The part is the front window of a guard round a robot's screwdriver. Through it the operator watches the driver, and a fitter unscrews the whole head with the guard still on.

Datum: the bit's axis, heights from a mark in the nose.
1. Far side panel: inner face at y -39, over the full height. Near side panel: inner face at y 60, from height 176 upwards. Roof: underside at height 266. All three join this part for good; its outer face is at x 42.
2. Moving parts behind it reach x 24. They must be covered down to a height of 35 mm.
3. Four M5 cap screws, heads 8.5 mm across, hold the head to the robot, 92 mm behind the window. They lie at y -33.5 and 37.5, heights 69 and 105. A screw must pass out on its key, but a finger must not get in.

Yearly need: 200.

What decides this panel is access. Openings of 9.5 mm let an 8.5 mm screw head through on its key and keep fingers out. So the head comes off without touching the guard.

Two of the openings are plain holes. The other two lie close to the edge: a full circle at y = -33.5 would leave only 0.75 mm of material to the edge at -39, which would break. I open them into notches, and the far side panel, bonded along that edge, closes them.

The rest is a rectangle of 99 x 237 mm that runs from the roof down to height 29, a little below the covered zone. It fits between the side panels, so its edges are bonded against their inner faces.

It is routed from 3 mm clear polycarbonate in its film. That keeps the view and survives a slipped key. The inner face is at x = 39, 15 mm clear of the moving parts.

The model, in build123d:

```python
"""Guard front. A driver reaches the head's four screws by two holes, and by two notches that the far side closes.

x = 0 is the outer face, which stands at x 42 from the bit's axis; y and z are the brief's."""

from build123d import *

def grid(us, vs):
    return [(u, v) for u in us for v in vs]


def pair(half, about=0):
    return about - half, about + half


def shifted(points, du=0, dv=0):
    return [(u + du, v + dv) for u, v in points]


TOOL_SCREW_Y = (-33.5, 37.5)  # the far and the near row of the screws that hold the head
TOOL_SCREWS = grid(TOOL_SCREW_Y, (132, 168))
HEAD_Z = 63  # TOOL_SCREWS has its heights from a point this far below the brief's mark
TOOL_Y = (-39, 60)
GUARD_Z = (29, 266)
GUARD_T = 3
GUARD_ACCESS = 9.5  # passes one of these screws on its driver, but no finger
WAYS = {"+x": (1, 0, 0), "-x": (-1, 0, 0), "+y": (0, 1, 0), "-y": (0, -1, 0), "+z": (0, 0, 1), "-z": (0, 0, -1)}
DOWN = (Align.CENTER, Align.CENTER, Align.MAX)
CUT = Mode.SUBTRACT


def on(side, level, points):
    """Places on the face that looks toward side; points give the other two coordinates."""
    k = "xyz".index(side[1])
    return [Location(Plane((*p[:k], level, *p[k:]), z_dir=WAYS[side])) for p in points]


def hole(places, d, depth):
    with Locations(*places):
        Cylinder(d / 2, depth, align=DOWN, mode=CUT)


def block(xs, ys, zs, mode=Mode.ADD):
    with Locations((sum(xs) / 2, sum(ys) / 2, sum(zs) / 2)):
        Box(abs(xs[1] - xs[0]), abs(ys[1] - ys[0]), abs(zs[1] - zs[0]), mode=mode)


places = shifted(TOOL_SCREWS, 0, -HEAD_Z)
with BuildPart() as front:
    block((-GUARD_T, 0), TOOL_Y, GUARD_Z)
    hole(on("+x", 0, places), GUARD_ACCESS, GUARD_T)
    for y, z in places[:2]:
        block((-GUARD_T, 0), (TOOL_Y[0], y), pair(GUARD_ACCESS / 2, z), CUT)

result = front.part
```
